- Holds the front edge of a robot's base cover at its height, with no screw at the nose, where none could be reached.
- The cover slides on level, from the front. Screws further back, not part of this task, keep it there.
- Datum: top of the chassis plate, and the cover's inner face.
- Chassis: 8 mm rolled steel plate, painted, its edge about 8 mm behind the cover's wall.
- Cover: 3 mm formed ABS, nearly upright (it leans in by 2° toward its top), bowed to a radius of roughly 900 mm; the part is to be joined to its inside.
- Free room: 40 mm inward, 40 wide, 20 below the datum and 40 above.
- Load: 50 N up or down on each, when someone lifts the cover's nose.
- Two to a robot, 200 a year; hidden, indoors.

A fork does what is asked: it slides over the plate's edge as the cover comes on and then holds it both up and down.

The slot is 9 mm high for the 8 mm plate, and 25 mm deep. Rolled plate may be 0.3 mm over its size and paint adds some 0.1 mm on each face, which makes 8.5 mm: a slot of 8.3 mm might not slide on, while this one leaves 0.5 mm. The upper jaw sets the cover's height; on a painted plate of just 8 mm, the nose can be lifted by 0.8 mm before the lower jaw holds it. The plate's edge stops about 3 mm short of its floor, so the cover's place is set by its screws and not by the fork. The lips at the mouth are rounded by 2 mm to find the edge.

The lower jaw is 6 mm thick and 28 wide. Lifting with 50 N, even at its tip 23 mm from the root, bends it with 1.2 N m, or 7 MPa, which is little for nylon. The upper jaw rises as a wedge to 30 mm.

The block is bonded to the cover, which keeps the outside free of screws. Its bowed back, 28 × 45 mm, gives the glue a large area and spreads the load into thin ABS. It is bowed to 300 mm and leans by 1.1°, so it touches the cover at the top and stands off by up to 0.8 mm at its lower corners: it needs a gap-filling glue, and the slot held level while that sets. Printed PA12 forms slot and bow in one piece without a tool.

The part in FreeCAD (millimetres):

```python
"""Nose block. Bonded in the front cover, it forks the chassis's edge"""

import math
import FreeCAD as App
import Part
from FreeCAD import Vector

UP = Vector(0, 0, 1)


def outline(points):
    """A flat face through (x, z) corners, or (x, z, radius) where a corner is rounded."""
    legs = []
    for k, p in enumerate(points):
        here, before, after = (Vector(q[0], 0, q[1]) for q in (p, points[k - 1], points[(k + 1) % len(points)]))
        if len(p) == 2:
            legs.append((here, None, here))
            continue
        u, v = (before - here).normalize(), (after - here).normalize()
        half = u.getAngle(v) / 2
        reach = p[2] / math.tan(half)
        legs.append((here + u * reach, here + (u + v).normalize() * (p[2] / math.sin(half) - p[2]), here + v * reach))
    edges = []
    for (start, middle, end), following in zip(legs, legs[1:] + legs[:1]):
        if middle is not None:
            edges.append(Part.Arc(start, middle, end).toShape())
        if (following[0] - end).Length > 1e-6:
            edges.append(Part.LineSegment(end, following[0]).toShape())
    return Part.Face(Part.Wire(edges))


CHASSIS_T = 8
COVER_BLOCK_REACH, COVER_BLOCK_W, COVER_BLOCK_H, COVER_BLOCK_BOW = 30, 28, 30, 300


def bowed_block(section):
    """Its face at x = 0 follows the cover."""
    centre = Vector(-COVER_BLOCK_BOW, 0, 0)
    # a 10 degree sector is wider than the block
    ring = outline(section).rotated(centre, UP, -5).revolve(centre, UP, 10)
    box = Part.makeBox(4 * COVER_BLOCK_REACH, COVER_BLOCK_W, 80, Vector(-2 * COVER_BLOCK_REACH, -COVER_BLOCK_W / 2, -40))
    return ring.common(box)


under = -CHASSIS_T - 1  # room for the rolled plate's tolerance and its paint

result = bowed_block([
    (-COVER_BLOCK_REACH, 0, 2),
    (-5, 0),
    (-5, under),
    (-COVER_BLOCK_REACH, under, 2),
    (-COVER_BLOCK_REACH, under - 6),
    (0.6, under - 6),
    (-0.3, COVER_BLOCK_H),
    (-5, COVER_BLOCK_H),
    (-COVER_BLOCK_REACH, 8),
])
Part.show(result)
```
